- Job: covers the lower side of a machine column, just above the joint between its side cover and the foot cover below.
- Datum: the side cover's flat outer face; y from a line 3 ahead of that cover's front edge, z from the floor.
- Two posts stand 30 out of that face at y 110 and 520, z 222, with M5 threads.
- The foot cover's top is at z 190.
- A guard on the moving arm passes at y 37 and comes down to z 260, and lower on its end stop.
- The side cover's rear edge is a rounded bend, which slopes from y 630 at z 196 to y 607 at z 408.
- No load but knocks; it is wiped down, and tools shouldn't come to rest on it.
- The same piece has to fit the left and right sides.
- 160 a year.

The shape is a shallow wedge, 550 mm long and 33 mm deep, which one open tool forms from 3 mm ABS. It runs from y 40 to 590, which leaves 3 mm to the passing guard.

The outer face is flat for the lowest 50 mm, where the screws sit, and then slopes back to the column, so a tool laid on it slides off. The form would end in a feather edge; I trim the last 12 mm, and the skirt is about 215 mm high. The ends lean in 4 mm to release from the tool, and the edges have a 10 mm radius.

Both ends are alike and the holes lie 205 mm either side of the middle, so one piece fits both sides. The rim is cut 0.5 mm short, so the skirt seats on its posts and not on the paint.

CAD program (CadQuery, mm):

```python
"""Foot skirt. z = 0 is the side cover's outer face, and z points out of it; x runs along the skirt from its middle, at the brief's y 315, and y runs up from the brief's z 193."""

import math
import cadquery as cq

SKIRT, SKIRT_H, SKIRT_FLAT, SKIRT_T, SKIRT_TIP = (45, 595, 193, 420), 33, 50, 3, 12  # the first two give only the length (centred on its posts, it stands from y 40 to 590); then z from and to, before the trim
RIM_GAP = 0.5  # under the trimmed rim of a thermoformed cover

SKIRT_SPOTS = [(110, 222), (520, 222)]


def blister(rim, top, height, radius, wall, trim):
    """The form of a thermoformed shell, from its rim at z = 0 to its top (each x0, x1, y0, y1), less the wall; trim runs on below the rim."""
    slopes = [(b - a) / height for a, b in zip(rim, top)]
    low = [a + way * wall * math.hypot(1, s) - s * trim for a, s, way in zip(rim, slopes, (1, -1, 1, -1))]
    high = [a + s * (height - wall + trim) for a, s in zip(low, slopes)]

    def prism(plane, i):
        points = [(low[i], -trim), (low[i + 1], -trim), (high[i + 1], height - wall), (high[i], height - wall)]
        return cq.Workplane(plane).polyline(points).close().extrude(2000, both=True)

    return prism("XZ", 0).intersect(prism("YZ", 2)).edges("not <Z").fillet(radius - wall)


def skirt_form(wall=0.0, trim=0.0):
    w, h = (SKIRT[1] - SKIRT[0]) / 2, SKIRT[3] - SKIRT[2]
    return blister((-w, w, 0, h), (4 - w, w - 4, 2, SKIRT_FLAT), SKIRT_H, 10, wall, trim)


middle = sum(y for y, _ in SKIRT_SPOTS) / 2
tip = (
    cq.Workplane("XY")
    .box(700, 100, 100, centered=(True, False, True))
    .translate((0, SKIRT[3] - SKIRT_TIP - SKIRT[2], 0))
)

skirt = (
    skirt_form(trim=-RIM_GAP)
    .cut(skirt_form(SKIRT_T))
    .cut(tip)  # its feather edge is trimmed off
)

# Clearance holes for the screws into the standoffs
holes = (
    cq.Workplane("XY", origin=(0, 0, SKIRT_H - SKIRT_T - 0.5))
    .pushPoints([(y - middle, z - SKIRT[2]) for y, z in SKIRT_SPOTS])
    .circle(7 / 2)
    .extrude(SKIRT_T + 1)
)

result = skirt.cut(holes)
```
